One of the tools that our training robot picks up is a pen for tracing paths. Its point is a stainless rod, 9.525 mm in diameter. Learners sometimes steer it into a hole in the workpiece, so the rod needs a shoulder that stops it 40 mm behind the tip in any hole up to 12 mm. The rod is plain there: its cone ends 22 mm behind the tip, and the pen's holder begins 106 mm behind it. The shoulder must stay put under a push of 60 N along the rod and never needs to come off. It is handled with bare hands. One pen goes with each station, 100 a year.

A plain ring pressed on the rod needs no screw and no groove. I turn it from 6061-T6 bar, 15 mm across, so its flat front still overlaps a 12 mm hole after the edge is broken. It is 22 mm long and ends 62 mm behind the tip, well short of the holder.

The bore is turned to 0.02 mm under the rod's measured size, give or take 0.01 mm, which is 9.505 mm on a rod of 9.525 mm. Even at a modest 10 MPa of pressure, 597 mm² of contact with a friction of 0.1 holds about 600 N, ten times the push. The 0.02 mm gives about 50 MPa of pressure and 115 MPa at the bore, and holds about 3 kN. A fit of 0.06 mm would be too tight for so thin a ring: it would give about 150 MPa of pressure and pull the metal at the bore to about 350 MPa, while 6061-T6 yields at about 275 MPa. Chamfers of 1 mm on all edges lead the ring onto the rod and leave nothing sharp for the hand.

CAD program (CadQuery, mm):

```python
"""Pen collar. Z runs along the rod, away from its tip, which lies at Z = -190."""

import cadquery as cq

SNUG = 0.01

PEN_ROD = 9.525

result = (
    cq.Workplane("XY", origin=(0, 0, -150))
    .circle(15 / 2)
    .circle(PEN_ROD / 2 - SNUG)  # bored to suit the rod's measured size; a tighter fit would make so thin a ring yield
    .extrude(22)
    .faces("|Z")
    .edges()
    .chamfer(1)  # a lead-in on every corner
)
```
